This is the frame inside a prosthetic hand. Datum: middle of the wrist face, X to the fingers, Y to the thumb, Z out of the palm. The wrist's cup, 32 mm in bore, takes it at X 4 with four M3 screws at Y ±8, Z ±4.

Four finger drives pivot at (89, 30, 1), (93, 10, -1), (91, -10, -1) and (85, -30, 2), turned toward the thumb by 2, 1, 0 and -1°. Their 11 mm feet face the palm 2 mm above the pivots, with M2 screws 10.5 and 17 mm behind them. A thumb drive crosses at X 15 to 27, down to Z -1.5; its bracket stands on Z 7 with M3 screws at (32, -3.7) and (32, 4). A circuit board hangs behind on posts at (17, ±11) and (58, ±19). Six wires come out of the middle of the wrist and turn back to the board; the thumb's lead comes down from the palm at Y 15 and is tied to the frame at X 38.5.

A 300 N bag pulls along X, on average at Z 31. Cover screws hold at (38, -32) and pass through at (68, ±20). Keep it light; 400 a year.

Wrist, drives and board bolt to this piece, and the bag bends it, so I mill it from 7075-T6 in three set-ups and anodise it.

It starts as a plate 14 mm thick, Z -7 to 7. The neck is about 26 mm wide, which keeps its corners inside the 32 mm cup. A trough for the thumb drive leaves a rear plate 5 mm thick, from Z -7 to -2.

That plate is the critical section. The bag's lever to its middle is 35.5 mm, and without the post holes it is 24.7 mm wide: 300 x 35.5 / (24.7 x 5²/6) = 103 MPa. Edges and holes raise that, perhaps to double; the alloy yields at about 500 MPa.

Further forward a pocket on the palm side leaves another 5 mm plate, with two 14 x 12 mm windows for lightness. Each finger's foot lies in a round-ended seat 0.1 mm wider than itself. For the two middle fingers the seat, not the screws, sets the direction. The plate ends at Y ±34, so the seats of the index and little fingers have no outer wall, and the play of the screws (0.2 mm over 6.5 mm) would let those feet swing outward by up to 1.8°. Press them against the inner wall while their screws are tightened.

The part in CadQuery (millimetres):

```python
"""Chassis. Carries the five palm drives and the board, and bolts to the wrist"""

import cadquery as cq

# knuckle position and fan angle of each finger
FINGERS = {"index": ((89, 30, 1), 2), "middle": ((93, 10, -1), 1), "ring": ((91, -10, -1), 0), "little": ((85, -30, 2), -1)}
HOUSING_WIDTH = 11
FOOT_END = -20.5
FOOT_FACE = 2
FOOT_SCREWS = (-10.5, -17)
M2_CLEAR = 2.2
M2_WELL = 4.4
M2_SEAT = 1.5
M3_TAP = (6, 7.5)
EDGE_SCREW = (38, -32)
PALM_SCREWS = [(68, -20), (68, 20)]
COLLAR_FLOOR = 4
WRIST_SCREWS = [(y, z) for y in (-8, 8) for z in (-4, 4)]
CHASSIS_HALF, NECK_HALF, TROUGH, CROSS_WALL_END, BAR_START = 7, 13, (14, 28), 36, 62
REAR_PLATE, FRONT_PLATE, CHASSIS_EDGE = (-CHASSIS_HALF, -2), (0, 5), 34
CHASSIS_EAR, WIRE_SLOT, TIE_HOLE = (42, -26), (7, 2.5), (38.5, 10.5, 3)
CHASSIS_WINDOWS, SEAT_PLAY = [(49, -12, 14, 12), (49, 5, 14, 12)], 0.1
BRACKET_SCREWS = [(32, -3.7), (32, 4)]
BOARD_POSTS = [(17, -11), (17, 11), (58, -19), (58, 19)]
SEAT_FRONT = FOOT_SCREWS[0] + 3.2


def slab(x, y, z):
    """A block between two values on each axis; one number stands for plus and minus."""
    (x0, x1), (y0, y1), (z0, z1) = (sorted(v) if isinstance(v, tuple) else (-v, v) for v in (x, y, z))
    return cq.Workplane("XY").box(x1 - x0, y1 - y0, z1 - z0, centered=False).translate((x0, y0, z0))


def through(d, places):
    """Round cutters right through the chassis."""
    return cq.Workplane("XY").pushPoints(places).circle(d / 2).extrude(10, both=True)


def tapped(d, pitch, depths):
    """A blind thread and the drilled hole under it, along +X."""
    r, core = d / 2, (d - pitch) / 2
    return (
        cq.Workplane("XY")
        .polyline([(0, 0), (0, r), (depths[0], r), (depths[0], core), (depths[1], core), (depths[1] + 0.36 * core, 0)])
        .close()
        .revolve(360, (0, 0), (1, 0))
    )


def chassis_plan():
    """The chassis from the palm side: a neck at the wrist, a way for the thumb's wires, and a front edge that follows the knuckles."""
    front = [
        (knuckle[0] + SEAT_FRONT, min(max(knuckle[1] + s * 6, -CHASSIS_EDGE), CHASSIS_EDGE))
        for knuckle, _ in reversed(list(FINGERS.values()))
        for s in (-1, 1)
    ]
    points = [
        (COLLAR_FLOOR, -NECK_HALF),
        (TROUGH[0], -NECK_HALF),
        (TROUGH[1], -NECK_HALF - 8),
        (TROUGH[1] + 5, -CHASSIS_EDGE - 2),
        (CHASSIS_EAR[0] + 2, -CHASSIS_EDGE - 2),
        (BAR_START - 8, -CHASSIS_EDGE),
        *front,
        (BAR_START, CHASSIS_EDGE),
        (CROSS_WALL_END + 11, NECK_HALF + 1),
        (TROUGH[0] + 1, NECK_HALF + 1),
        (COLLAR_FLOOR, NECK_HALF),
    ]
    return cq.Sketch().polygon([*points, points[0]]).vertices("not <X").fillet(3.5)


def chassis_hollow():
    """The pocket on the palm side, between the cross wall and the knuckle bar."""
    points = [
        (CROSS_WALL_END, 50),
        (CROSS_WALL_END, CHASSIS_EAR[1] + 6),
        CHASSIS_EAR,
        (CHASSIS_EAR[0], -50),
        (BAR_START, -50),
        (BAR_START, 50),
    ]
    return cq.Workplane("XY", origin=(0, 0, FRONT_PLATE[1])).polyline(points).close().extrude(10).edges("|Z").fillet(4.5)


part = cq.Workplane("XY").placeSketch(chassis_plan()).extrude(CHASSIS_HALF, both=True)
for x, y, length, width in CHASSIS_WINDOWS:
    part = part.cut(cq.Workplane("XY").box(length, width, 20).edges("|Z").fillet(3.5).translate((x, y, 0)))
part = part.cut(through(TIE_HOLE[2], [TIE_HOLE[:2]]))

# back: a step, the slot for the wrist's wires, a seat for each finger
part = part.cut(slab((CROSS_WALL_END, 100), 50, (-10, FRONT_PLATE[0])))
part = part.cut(
    cq.Workplane("XY", origin=(0, 0, WIRE_SLOT[1])).slot2D(2 * (TROUGH[0] - 1.5), WIRE_SLOT[0]).extrude(-20)
)
seat = (
    cq.Workplane("XY", origin=(0, 0, FOOT_FACE))
    .slot2D(SEAT_PLAY - 2 * FOOT_END, HOUSING_WIDTH + SEAT_PLAY)
    .extrude(-10)
)
for knuckle, fan in FINGERS.values():
    part = part.cut(seat.rotate((0, 0, 0), (0, 0, 1), fan).translate(knuckle))

# palm side: the trough for the opposition drive, and a pocket for lightness
part = part.cut(slab(TROUGH, 50, (REAR_PLATE[1], 10)))
part = part.cut(chassis_hollow())

foot_screws = cq.Workplane("XY", origin=(0, 0, FOOT_FACE + M2_SEAT)).pushPoints([(x, 0) for x in FOOT_SCREWS])
clearance = foot_screws.circle(M2_CLEAR / 2).extrude(-5, combine=False)
wells = foot_screws.circle(M2_WELL / 2).extrude(10, combine=False)
for knuckle, fan in FINGERS.values():
    for tool in (clearance, wells):
        for solid in tool.solids().vals():
            placed = cq.Workplane(obj=solid).rotate((0, 0, 0), (0, 0, 1), fan).translate(knuckle)
            part = part.cut(placed)

part = part.cut(through(M2_CLEAR + 0.3, PALM_SCREWS))
part = part.cut(through(2, [*BOARD_POSTS, EDGE_SCREW]))

thread = tapped(3, 0.5, M3_TAP)
for x, y in BRACKET_SCREWS:
    part = part.cut(thread.rotate((0, 0, 0), (0, 1, 0), 90).translate((x, y, CHASSIS_HALF)))
for y, z in WRIST_SCREWS:
    part = part.cut(thread.translate((COLLAR_FLOOR, y, z)))

result = part
```
